An operator touch screen stands on a post at the front of a training bench. Design the front shell that holds it and hides its back.

The screen's bezel is 198 × 138 mm and lies on the shell's face. Its body behind is 177 × 117 mm and 24 mm deep. Four M3 threads open on the bezel's rear, 94 mm to each side of the centre and 50 mm above and below it. They take screws from inside.

A rear cover, already fixed to the post, has a plate 222 mm wide and 149 mm high with flanges turned forward. The shell slips over it from the front. Two 2.9 mm tapping screws then enter the lower flange from below, 80 mm either side of the middle and 10 mm before the cover's rear face. The cable leaves through the cover and needs about 8 mm behind the screen. Students press and lean on the glass.

The shell is an open tray, laser-cut from 1.5 mm DC01, folded on all four sides and powder coated. Four walls stiffen the face against pressing fingers and hide the cover's edges.

Outside it measures 226 × 153 mm. The inside is 223 mm wide, so the cover has 0.5 mm at each side and the shell slips on without forcing. It is 35 mm deep: the screen's body takes 24 mm, and 9.5 mm remains before the cover's plate for the cable.

The 178 × 118 mm opening clears the body by 0.5 mm all round, and the bezel overlaps it by 10 mm. Four 3.4 mm holes let the M3 screws pull the bezel onto the face from behind, so none show in front.

Two more holes in the lower wall take the tapping screws. From below they are easy to reach but out of sight.

The shell is screwed only at its lower flange, so its upper half needs a stop when a student leans on the glass. The screen's body stands 9.5 mm clear of the cover's plate. With nothing between them, 100 N on the middle of the glass, 75 mm above the lower flange, tips the shell back with 7.5 N m. That flange is 17 mm deep and reaches only 7 mm in front of the two tapping screws, so each is pulled with about 540 N and the thin flange bends. The cover's designer is therefore asked for two firm rubber pads, 20 × 20 mm and 9 mm thick, glued to the cover's plate behind the body's upper corners, 70 mm either side of the middle and 45 mm above it. They stop the body after 0.5 mm. Being 120 mm above the flange, they take about 31 N each, and the cable leaves below them. The shell isn't fitted until they are in place.

CAD program (FreeCAD, mm):

```python
"""Screen housing."""

import FreeCAD as App
import Part
from FreeCAD import Vector

UP = Vector(0, 0, 1)
RIGHT = Vector(1, 0, 0)
BACK = Vector(0, 1, 0)
FRONT = Vector(0, -1, 0)
SIDES = (-1, 1)

CLEAR = {3: 3.4, 4: 4.5, 5: 5.5, 6: 6.6, 10: 11}
PANEL = 1.5
HOUSING_W, HOUSING_H, HOUSING_DEPTH, SCREEN_CUT_W, SCREEN_CUT_H = 226, 153, 35, 178, 118
SCREEN_SCREWS = [(i * 94, j * 50) for i in SIDES for j in SIDES]
COVER_SCREW_X = 80


def block(x0, x1, y0, y1, z0, z1):
    corner = Vector(min(x0, x1), min(y0, y1), min(z0, z1))
    return Part.makeBox(abs(x1 - x0), abs(y1 - y0), abs(z1 - z0), corner)


def bore(d, depth, way, places):
    """A flat-bottomed hole sunk from each place."""
    return [Part.makeCylinder(d / 2, depth, place, way * -1) for place in places]


def pad(length, width, radius, height):
    """A rectangle with round corners, extruded from z = 0."""
    box = block(-length / 2, length / 2, -width / 2, width / 2, 0, height)
    corners = [e for e in box.Edges if e.BoundBox.ZLength > height / 2]
    return box.makeFillet(radius, corners)


def bend(start, end, one, other, t):
    """A square bend along the outer corner from start to end, between legs that leave it along one and other."""
    inward, run = one + other, end - start
    centre = start + inward * (2 * t)
    middle = inward * (1 / inward.Length)
    outer = [centre - way * (2 * t) for way in (one, middle, other)]
    inner = [centre - way * t for way in (other, middle, one)]
    quarter = Part.Wire([
        Part.Arc(*outer).toShape(),
        Part.LineSegment(outer[2], inner[0]).toShape(),
        Part.Arc(*inner).toShape(),
        Part.LineSegment(inner[2], outer[0]).toShape(),
    ])
    return Part.Face(quarter).extrude(run)


def tray(x0, x1, y0, y1, t, front, back, left, right):
    """A sheet on z = 0 with four walls of these heights folded up; they close each corner to a narrow gap."""
    flat, gap = 2 * t, t + 0.2
    sheet = block(x0 + flat, x1 - flat, y0 + flat, y1 - flat, 0, t)
    folds = []
    for y, inward, height in ((y0, 1, front), (y1, -1, back)):
        folds.append(bend(Vector(x0 + flat, y, 0), Vector(x1 - flat, y, 0), BACK * inward, UP, t))
        folds.append(block(x0 + gap, x1 - gap, y, y + inward * t, flat, height))
    for x, inward, height in ((x0, 1, left), (x1, -1, right)):
        folds.append(bend(Vector(x, y0 + flat, 0), Vector(x, y1 - flat, 0), RIGHT * inward, UP, t))
        folds.append(block(x, x + inward * t, y0 + gap, y1 - gap, flat, height))
    return sheet.multiFuse(folds).removeSplitter()


COVER_SCREWS = [Vector(i * COVER_SCREW_X, -HOUSING_H / 2, HOUSING_DEPTH - 10) for i in SIDES]


def make_screen_housing():
    """Drawn lying face down: its face is on z = 0, its open back toward +z, and its lower wall at -y."""
    part = tray(-HOUSING_W / 2, HOUSING_W / 2, -HOUSING_H / 2, HOUSING_H / 2, PANEL, *[HOUSING_DEPTH] * 4)
    cuts = [pad(SCREEN_CUT_W, SCREEN_CUT_H, 2, PANEL)]
    cuts += bore(CLEAR[3], PANEL, UP, [Vector(x, y, PANEL) for x, y in SCREEN_SCREWS])
    cuts += bore(CLEAR[3], PANEL, FRONT, COVER_SCREWS)
    return part.cut(cuts)


result = make_screen_housing()
Part.show(result)
```
